This block carries the ankle shaft of a powered leg frame and steadies the free end of the pinion that drives it; heights are from the shaft's axis and depths outward from the leg bar's mid-plane. It holds two 30202 bearings (15 × 35 × 11.75 mm) between depths 50 and 78 mm, with a 1.5 mm circlip between their outer rings, and a 12 × 14 × 7 mm bush with a 20 mm flange, seated at height 29 mm on the upright pinion axis at depth 52 mm; the pinion is 35.1 mm across and starts at height 31 mm, and the crown gear leaves a free circle of 63 mm diameter from depth 42 mm outward. A motor bracket 84 mm wide lies on top at height 68 mm, with four M4 screws and two 4 mm dowels, a sensor cap takes two M3 screws outside, the nearer bearing carries 2.8 kN and the bush 1.0 kN, and ten blocks are needed a year for indoor use.

Bearing alignment comes first. Both bearings share one 35.02 mm through bore, cut in one pass, and a circlip groove 37 mm in diameter separates them, so no shoulder interrupts the tool. The slight clearance leaves room for retaining compound.

The block is milled from 6061-T6 plate; its body is 28 mm thick and 76 mm wide, inside the bracket's 84. A notch 40 mm wide and 21 mm deep clears the pinion by 2.4 mm at each side and 1.4 mm behind.

The pinion axis lies only 2 mm inside the block's face, so a 20 mm wide boss reaches 8 mm inward to surround the bush. Its corners stay within the gear's free circle.

Below the shaft the outline tapers to a 24 mm nose, leaving 4.5 mm under the bore. A pocket at each side of the pinion removes more metal. The 18 mm left above these pockets holds the M4 threads, 12 mm deep.

The model, in CadQuery:

```python
"""Ankle block."""

import math
import cadquery as cq

PITCH = {2: 0.4, 3: 0.5, 4: 0.7, 5: 0.8, 6: 1}
DRILL_POINT = 140
LEAD_IN = 0.5
DOWEL_SLIP = 0.03  # an ISO 8734 dowel is set in one piece with retaining compound, and slides in the others
BAR_T = 20
MOTOR_X = 52
BRACKET_Z = 56
ANKLE_RISE = 12  # the ankle's bar, bracket and motor stand this much further from their joint
BLOCK_X, BLOCK_W = (50, 78), 76
BLOCK_KNEE, BLOCK_NOSE = 4, (24, -22)  # where its chamfers begin, and their end's width and place
BLOCK_SCREWS = [(x, side * y) for x, y in ((62, 33.5), (72, 31)) for side in (-1, 1)]
BLOCK_DOWELS = [(66, side * 25) for side in (-1, 1)]
NOTCH_W, NOTCH_Z, NOTCH_DEEP, POCKET_R = 40, 29, 21, 5.5  # room for the pinion
STEADY_X, STEADY_W, STEADY_Z = 42, 20, 18.5  # the boss that steadies the pinion's free end
STEADY_BUSH = (12, 14, 7, 20)
STEADY_DEEP = 7.5
WING_Y, WING_Z = (23, 35), (11, 38)
BEARING = (15, 35, 11.75)  # taper roller bearing 30202, two back to back
BEARING_BORE = BEARING[1] + 0.02  # H7, near its upper limit: retaining compound fixes the outer rings, so that they can't float with the circlip
SEAL_T = 0.3  # a steel ring holds in each bearing's grease
CIRCLIP_GROOVE, CIRCLIP_SLOT = 37, 1.6  # DIN 472 35 x 1.5 between the outer rings, so that both seats are one bore
BEARING_SEAT = BEARING[2] + SEAL_T
CAP_SCREW = (24.5, 7)


def drilled_size(kind, d, depth):
    """Diameter and full depth of the drill that comes before a tap or a reamer."""
    if kind == "tap":
        return d - PITCH[d], depth + 2 * PITCH[d]
    return round(d - 0.2, 1), depth + 0.7


def holes(plane, kind, d, depth, mouth=0):
    """Blind tapped or reamed holes, down from the workplane's points. mouth: diameter of the countersink."""
    r = d / 2
    core, deep = drilled_size(kind, d, depth)
    tip = core / 2 / math.tan(math.radians(DRILL_POINT / 2))
    section = [
        (0, 0),
        *([(mouth / 2, 0), (r, r - mouth / 2)] if mouth else [(r, 0)]),
        (r, -depth),
        (core / 2, -depth),
        (core / 2, -deep),
        (0, -deep - tip),
    ]
    hole = cq.Workplane("XZ").polyline(section).close().revolve(360, (0, 0, 0), (0, 1, 0)).val()
    return plane.eachpoint(lambda loc: hole.moved(loc), True)


CAP_SCREWS = [(side * CAP_SCREW[0], CAP_SCREW[1]) for side in (-1, 1)]

rise = ANKLE_RISE
top = BRACKET_Z + rise
half, (nose, end) = BLOCK_W / 2, BLOCK_NOSE
front, back = BLOCK_X

block = (
    cq.Workplane("YZ", origin=(front, 0, 0))
    .polyline([(-nose / 2, end), (nose / 2, end), (half, BLOCK_KNEE), (half, top), (-half, top), (-half, BLOCK_KNEE)])
    .close()
    .extrude(back - front)
)
steady = cq.Workplane("XY", origin=(STEADY_X, 0, STEADY_Z)).box(
    front - STEADY_X, STEADY_W, NOTCH_Z - STEADY_Z, centered=(False, True, False)
)
block = block.union(steady)

# Room for the pinion, and a pocket to each side of it.
notch = (
    cq.Workplane("XY", origin=(front, 0, NOTCH_Z))
    .box(NOTCH_DEEP, NOTCH_W, top + BAR_T - NOTCH_Z, centered=(False, True, False))
    .edges("|X and <Z")
    .fillet(POCKET_R)
)
block = block.cut(notch)
(near, far), (low, high) = WING_Y, WING_Z
for side in (-1, 1):
    pocket = (
        cq.Workplane("YZ", origin=(front, side * (near + far) / 2, (low + high + rise) / 2))
        .rect(far - near, high + rise - low)
        .extrude(NOTCH_DEEP)
        .edges("|X")
        .fillet(POCKET_R)
    )
    block = block.cut(pocket)

# The bearings' bore, with a lead-in at each end and the circlip's groove.
bore_r, mouth_r = BEARING_BORE / 2, BEARING[1] / 2 + LEAD_IN
lead = mouth_r - bore_r
groove_x = front + BEARING_SEAT
bore = (
    cq.Workplane("XY")
    .polyline([
        (front, 0),
        (front, mouth_r),
        (front + lead, bore_r),
        (groove_x, bore_r),
        (groove_x, CIRCLIP_GROOVE / 2),
        (groove_x + CIRCLIP_SLOT, CIRCLIP_GROOVE / 2),
        (groove_x + CIRCLIP_SLOT, bore_r),
        (back - lead, bore_r),
        (back, mouth_r),
        (back, 0),
    ])
    .close()
    .revolve(360, (0, 0, 0), (1, 0, 0))
)
block = block.cut(bore)

block = (
    block.copyWorkplane(cq.Workplane("XY", origin=(0, 0, NOTCH_Z)))
    .pushPoints([(MOTOR_X, 0)])
    .cskHole(STEADY_BUSH[1], STEADY_BUSH[1] + 2 * LEAD_IN, 90, depth=STEADY_DEEP)
)

cap_face = cq.Workplane("YZ", origin=(back, 0, 0))
top_face = cq.Workplane("XY", origin=(0, 0, top))
block = (
    block.cut(holes(cap_face.pushPoints(CAP_SCREWS), "tap", 3, 7.5))
    .cut(holes(top_face.pushPoints(BLOCK_SCREWS), "tap", 4, 12))
    .cut(holes(top_face.pushPoints(BLOCK_DOWELS), "ream", 4 + DOWEL_SLIP, 7, 4.6))
)

result = block
```
